- Holds a suction cup under a slotted plate, carries its air, and is the lower half of the clamp that fixes it. Two per gripper, 2,000 a year.
- Datum: the plate's underside, z = 0, up positive, in mm.
- Plate: 6 thick, with a 16 wide slot. A 2 thick washer lies on top.
- Holder above: G1/4 female thread from z = 1 to 7.4, then a plain bore of 10.5 from z = 10.9 to 15.5. An 8 × 1.5 O-ring must seal in that bore, even with the clamp slackened by half a turn.
- Clamping: 8 N m, about 3 kN. The user holds this part with a spanner.
- Rubber cup below: collar 5 high, 24 outside, with a 13.4 hole that stretches. It is pulled on by hand and carries 125 N.
- The arm is moved by a robot, so mass counts.

Low mass and a spanner grip point to aluminium hexagon bar, turned at both ends.

The hexagon is 24 mm across flats and 4 mm thick. It bridges the 16 mm slot and bears on 4 mm of plate each side at the flats. Above it a G1/4 thread ends at z = 8, behind a relief of 11.2 mm. With the 5 mm air bore, that neck has 79 mm² and carries 3 kN at about 38 MPa.

Sealing on the thread or a face would depend on how far the clamp is turned. A 10.4 mm spigot instead carries the O-ring into the holder's plain bore. Its groove, from z = 11.7 to 13.7, stays in that bore when the clamp is slack.

Below, a 14 mm neck takes the cup's collar with 0.6 mm of stretch. The 18.5 mm bead under it offers 115 mm², so 125 N presses on the rubber with 1.1 MPa. The bead's lower side is tapered, to let the collar slip over.

The model, in build123d:

```python
"""Cup nipple. z = 0 bears on the underside of the slotted plate; G1/4 male, with a spigot for its O-ring."""

from math import cos, radians, tan
from build123d import *

PLATE_T = 6
THREAD = {"M1.6": (1.6, 0.35, 1.25), "M2.5": (2.5, 0.45, 2.05), "M3": (3, 0.5, 2.5), "M4": (4, 0.7, 3.3), "M12x1": (12, 1, 11),
          "M15x1": (15, 1, 14), "G1/8": (9.73, 0.907, 8.8), "G1/4": (13.16, 1.337, 11.8)}
LEAD = 0.3  # chamfer at the spigot's tip
RING_GROOVE_W = 2
WASHER_T = 2
NIPPLE_AF, NIPPLE_HEX, NIPPLE_STUD, NIPPLE_BORE, NIPPLE_RELIEF = 24, 4, PLATE_T + WASHER_T, 5, (11.2, 2)
NIPPLE_SPIGOT_D, NIPPLE_TIP, NIPPLE_GROOVE, NIPPLE_ROOT = 10.4, 14.5, 11.7, 8.1
NIPPLE_NECK, NIPPLE_BEAD = (14, 5), (18.5, 2.5)  # diameter, length


def section(points):
    """A half section (radius, z), to be revolved about z."""
    with BuildSketch(Plane.XZ) as half:
        with BuildLine():
            Polyline(*points, close=True)
        make_face()
    return half.sketch


def ring_groove(root, z):
    return section([(root / 2, z), (root, z), (root, z + RING_GROOVE_W), (root / 2, z + RING_GROOVE_W)])


def corner_of(af):
    return af / 2 / cos(radians(30))


def hex_ends(af, low, high):
    """A hexagon's turned outline between two heights, with 30 degree chamfers."""
    drop = (corner_of(af) + 0.2 - af / 2) * tan(radians(30))
    return [(af / 2, low), (corner_of(af) + 0.2, low + drop), (corner_of(af) + 0.2, high - drop), (af / 2, high)]


NIPPLE_END = -NIPPLE_HEX - NIPPLE_NECK[1] - NIPPLE_BEAD[1]
NIPPLE_OUTSIDE = [(NIPPLE_NECK[0] / 2 - 0.5, NIPPLE_END), (NIPPLE_BEAD[0] / 2, NIPPLE_END + 1.8), (NIPPLE_BEAD[0] / 2, NIPPLE_END + NIPPLE_BEAD[1]),
                  (NIPPLE_NECK[0] / 2, NIPPLE_END + NIPPLE_BEAD[1]), (NIPPLE_NECK[0] / 2, -NIPPLE_HEX), *hex_ends(NIPPLE_AF, -NIPPLE_HEX, 0),
                  (NIPPLE_RELIEF[0] / 2, 0), (NIPPLE_RELIEF[0] / 2, NIPPLE_RELIEF[1]), (THREAD["G1/4"][0] / 2, NIPPLE_RELIEF[1]),
                  (THREAD["G1/4"][0] / 2, NIPPLE_STUD - 0.8), (THREAD["G1/4"][0] / 2 - 0.8, NIPPLE_STUD),
                  (NIPPLE_SPIGOT_D / 2, NIPPLE_STUD), (NIPPLE_SPIGOT_D / 2, NIPPLE_TIP - LEAD), (NIPPLE_SPIGOT_D / 2 - LEAD, NIPPLE_TIP)]

with BuildPart() as nipple:
    with BuildSketch():
        RegularPolygon(NIPPLE_AF / 2, 6, major_radius=False)
    extrude(amount=NIPPLE_TIP + 1, both=True)
    revolve(section([(NIPPLE_BORE / 2, NIPPLE_END), *NIPPLE_OUTSIDE, (NIPPLE_BORE / 2, NIPPLE_TIP)]), Axis.Z, mode=Mode.INTERSECT)
    revolve(ring_groove(NIPPLE_ROOT, NIPPLE_GROOVE), Axis.Z, mode=Mode.SUBTRACT)

result = nipple.part
```
